- Last intermediate gear of a servo, driving the output wheel.
- Load: 45 mN m at stall, reversing, 670 rpm, greased.
- Axle: fixed hardened pin, 0.78 mm. Datum: the top of the gear below it on the pin, z upward. A steel plate closes the room at z 3.33. End play 0.04 mm at each face.
- Driven by a 14-tooth pinion, module 0.15, shift +0.5 module, from z -0.16 to 1.20.
- Drives a 32-tooth wheel, module 0.20, shift -0.5 module, from z 1.24 to 3.24.
- Both mates are 4.2 mm away, on one axis; pressure angle 20°.
- From z 1.74 up, the case leaves a slot only 3.0 mm wide round the pin.
- Hobs in the shop start at module 0.3; 10,000 gears a year.

The pinion decides this gear. At 4.2 mm centres and module 0.20 it has 42 - 32 = 10 teeth, and each carries up to 45 / 1.0 = 45 N, friction left aside. So it spans the mate's full 2.0 mm face, is made of hardened stainless steel 420, and is shifted by +0.5 module, because ten standard teeth would be undercut. Its tip circle of 2.56 mm fits the 3.0 mm slot.

The wheel has 56 - 14 = 42 teeth and is 1.0 mm thick, which keeps 0.2 mm to the output wheel above.

Both are moulded in one piece, 3.25 mm long, to leave the end play asked for. The 0.794 mm bore runs through the whole length, so the gear resists tilting under two loads at different heights. It has 0.42 mm of metal round it at the pinion's root, and is sorted on a plug gauge for its 0.014 mm of play.

The model, in CadQuery:

```python
"""Third gear. The wheel's underside is at z = 0 here, which is z 0.04 in the brief."""

import math
import cadquery as cq

HEIGHT = 21.45
LEAD_IN = 0.15
STAGES = [(0.12, 10, 40), (0.12, 11, 59), (0.15, 14, 42), (0.2, 10, 32)]
BACKLASH = [0.024, 0.024, 0.02, 0.016]  # takes up the sintered teeth's scatter; it comes off the wheels
FACES = [0.5, 0.6, 1.0, 2.0]
PRESSURE_ANGLE = 20
SHIFT, PINION_DEPTHS, WHEEL_DEPTHS = 0.5, (0.9, 1.4), (1.1, 1.25)  # in modules: (addendum, dedendum)
BEARING_W = 2.5
LIP_T = 0.4
BEARING_Z = HEIGHT - LIP_T - BEARING_W
STOP_T = 0.46
ABUTMENT_H = 0.55
END_PLAY = 0.04
WHEEL_GAP = 0.2
OUTPUT_Z = BEARING_Z - ABUTMENT_H - FACES[3]
THIRD_Z = OUTPUT_Z - WHEEL_GAP - FACES[2]
THIRD_L = BEARING_Z - STOP_T - END_PLAY - THIRD_Z
PIN_BORE = 0.794


def level(z):
    return cq.Workplane("XY", origin=(0, 0, z))


def gear_outline(plane, module, teeth, shift, depths, thinning, first_tooth):
    """Involute teeth; each root is one arc, tangent to both flanks. first_tooth is the angle at which one tooth points."""
    alpha, pitch_r, (addendum, dedendum) = math.radians(PRESSURE_ANGLE), module * teeth / 2, depths
    base_r, tip_r, root_r = pitch_r * math.cos(alpha), pitch_r + module * (addendum + shift), pitch_r - module * (dedendum - shift)
    thickness = module * (math.pi / 2 + 2 * shift * math.tan(alpha)) - thinning

    def half_angle(r):
        roll = math.acos(min(base_r / r, 1))
        return thickness / (2 * pitch_r) + math.tan(alpha) - alpha - math.tan(roll) + roll

    def polar(r, angle):
        return r * math.cos(angle), r * math.sin(angle)

    # The root's arc meets the flank at foot_r: on the straight part under the base circle, or else on the involute
    half_gap = math.pi / teeth - half_angle(base_r)
    round_r = root_r * math.sin(half_gap) / (1 - math.sin(half_gap))
    foot_r = (root_r + round_r) * math.cos(half_gap)
    if foot_r > base_r:
        for _ in range(10):
            roll = math.acos(base_r / (root_r + round_r))
            round_r = base_r * (half_gap + math.tan(roll) - roll)
        foot_r = math.hypot(base_r, base_r * math.tan(roll) - round_r)
    start_r = max(base_r, foot_r)
    radii = [start_r + (tip_r - start_r) * f for f in (0, 0.15, 0.4, 0.7, 1)]
    step, foot = 2 * math.pi / teeth, half_angle(start_r)
    outline = plane.moveTo(*polar(foot_r, math.radians(first_tooth) - foot))
    for k in range(teeth):
        middle = math.radians(first_tooth) + k * step
        rising = [polar(r, middle - half_angle(r)) for r in radii]
        falling = [polar(r, middle + half_angle(r)) for r in reversed(radii)]
        if foot_r < start_r:
            outline = outline.lineTo(*rising[0])
        outline = (
            outline.spline(rising[1:], includeCurrent=True)
            .threePointArc(polar(tip_r, middle), falling[0])
            .spline(falling[1:], includeCurrent=True)
        )
        if foot_r < start_r:
            outline = outline.lineTo(*polar(foot_r, middle + foot))
        outline = outline.threePointArc(polar(root_r, middle + step / 2), polar(foot_r, middle + step - foot))
    return outline.close()


def pinion_outline(plane, stage, mate):
    """A tooth points at the mating wheel, which lies at the angle mate."""
    module, teeth, _ = STAGES[stage]
    return gear_outline(plane, module, teeth, SHIFT, PINION_DEPTHS, 0, mate)


def wheel_outline(plane, stage, mate):
    """A gap faces the mating pinion, which lies at the angle mate."""
    module, _, teeth = STAGES[stage]
    return gear_outline(plane, module, teeth, -SHIFT, WHEEL_DEPTHS, BACKLASH[stage], mate + 180 / teeth)


stage = 2
driven_from = 180
drives_toward = 180
length = THIRD_L
bore = PIN_BORE
lead_in = LEAD_IN

wheel = wheel_outline(level(0), stage, driven_from).extrude(FACES[stage])
pinion = pinion_outline(level(FACES[stage]), stage + 1, drives_toward).extrude(length - FACES[stage])

result = (
    wheel.union(pinion)
    .faces(">Z")
    .workplane(origin=(0, 0, length))
    .cskHole(bore, bore + 2 * lead_in, 90)
)
```
